The column of a travelling welding station is a square tube welded from 15 mm plate, 620 mm wide and 5,050 mm high. Its two side walls are wide and flat, and need stiffening along their middle.

- The column bends along the track with about 7 kN·m when the platform starts and the arm is stretched sideways. Strength is ample; stiffness is wanted.
- Each wall has a butt weld 2,100 mm above the foot.
- A gusset stands on the wall's middle up to 275 mm above the foot, and a cap closes the top.
- On one wall the free strip reaches 44 mm to one side of the middle and 60 mm to the other, between a bracket and a cable duct.
- Cabinets begin 75 mm out from the other wall.
- Two for each station, 80 a year.

A flat bar on edge gives the most stiffness for its weight, and it needs nothing but sawing and welding, once the walls' butt welds are ground flush where it crosses them. I use 60 × 12 mm in S235. Standing 60 mm out, it stays 15 mm clear of the cabinets, and its 12 mm thickness fits easily between bracket and duct.

The pair sits 340 mm from the column's middle, so it adds 2 × 60 × 12 × 340² = 1.7 × 10⁸ mm⁴ to the tube's 2.2 × 10⁹, about 7.5 % against bending along the track. It also halves the free width of each wall.

The bar is 4,600 mm long in one piece. It starts 425 mm above the foot, clear of the gusset, runs across the butt weld and ends 25 mm below the cap, which leaves room to weld round both ends.

The part in CadQuery (millimetres):

```python
"""Column rib, drawn lying flat about its middle: x runs out from the wall and y up the column."""

import cadquery as cq

COLUMN_RIB = (60, 12, 4600)

size = (COLUMN_RIB[0], COLUMN_RIB[2], COLUMN_RIB[1])

# A plate about the origin, lying on z = 0.
result = cq.Workplane("XY").box(*size, centered=(True, True, False))
```
